In a leg brace with powered joints, this piece joins the knee's frame to the hip's frame and lets the thigh be set anywhere from 370 to 490 mm between the axes. It lies in 30 mm wide, 3 mm deep grooves in the outer faces of both frames, under covers that leave 10 mm above those faces; the lower groove begins 64 mm above the knee axis and has M6 screws at 78 and 96 mm, while the upper one begins 64 mm below the hip axis and has a 6.6 mm slot for two M6 clamp screws, with end centres 82.3 and 239.7 mm below that axis, and the hip's cover ends at 200 mm. The knee's cover ends 200 mm above the knee axis. The worst load is 1,230 N along the leg, 100 mm to the inner side of the piece, and the knee adds 110 N m fore and aft; 100 a year.

At 370 mm the upper groove starts 306 mm above the knee, so the bar may run from 68 to 300 mm. The slot's ends should be the stops. That puts the clamp threads at 288 mm, which meets the slot's top at the shortest setting, and at 250 mm, which meets its bottom at the longest.

The bar is 29.9 mm wide, a sliding fit in the grooves, whose flanks take the knee's torque. It is 12 mm thick, 3 in the groove and 9 above it, and 1 mm clear of the covers. Bending is worst at the 250 mm thread: 1,230 N × 100 mm over (29.9 − 6) × 12² / 6 = 574 mm³ gives 214 MPa, and the knee's 110 N m adds about 62 MPa. That calls for 7075-T6, which yields near 500 MPa.

It is milled from flat bar and hard anodised against sliding wear. Marks every 10 mm from 200 to 290 mm are read at the end of the hip's cover, and show thigh lengths from 400 to 490 mm. At shorter settings that end is hidden in the knee's cover, and the length is read from the marks on the inner face of the hip's frame.

The model, in CadQuery:

```python
"""Thigh bar. y runs from the knee axis toward the hip, and z outward; the frames' outer faces lie at z = 10.5."""

import cadquery as cq

THIGH_RANGE = (370, 490)
FRAME_Z1 = 10.5
BAR_W, BAR_T, BAR_FROM, BAR_TO, BAR_GROOVE, BAR_SCREWS = 30, 12, 68, 300, 3, [(0, 78), (0, 96)]
BAR_Z0 = FRAME_Z1 - BAR_GROOVE
BAR_Z1 = BAR_Z0 + BAR_T
SLIDE_PLAY = 0.1
CLAMP_PITCH = 38
THIGH_CLAMP = 269
UPPER_COVER_END = 200
LOWER_COVER_END = 200
TICK_PITCH, TICK_W, TICK_DEEP = 10, 1, 0.3

THIGH_CLAMPS = [(0, THIGH_CLAMP + way * CLAMP_PITCH / 2) for way in (-1, 1)]
BAR_TICKS = [(9, y) for y in range(LOWER_COVER_END, THIGH_RANGE[1] - UPPER_COVER_END + 1, TICK_PITCH)]  # read from outside, at the end of the upper cover

bar = (
    cq.Workplane("XY", origin=(0, (BAR_FROM + BAR_TO) / 2, BAR_Z0))
    .rect(BAR_W - SLIDE_PLAY, BAR_TO - BAR_FROM)
    .extrude(BAR_T)
    .edges("|Z")
    .fillet(5)
    .faces(">Z")
    .workplane(origin=(0, 0, BAR_Z1))
    .pushPoints(BAR_SCREWS + THIGH_CLAMPS)
    .hole(6)
    .pushPoints(BAR_TICKS)
    .slot2D(6 + TICK_W, TICK_W)
    .cutBlind(-TICK_DEEP)
)

result = bar
```
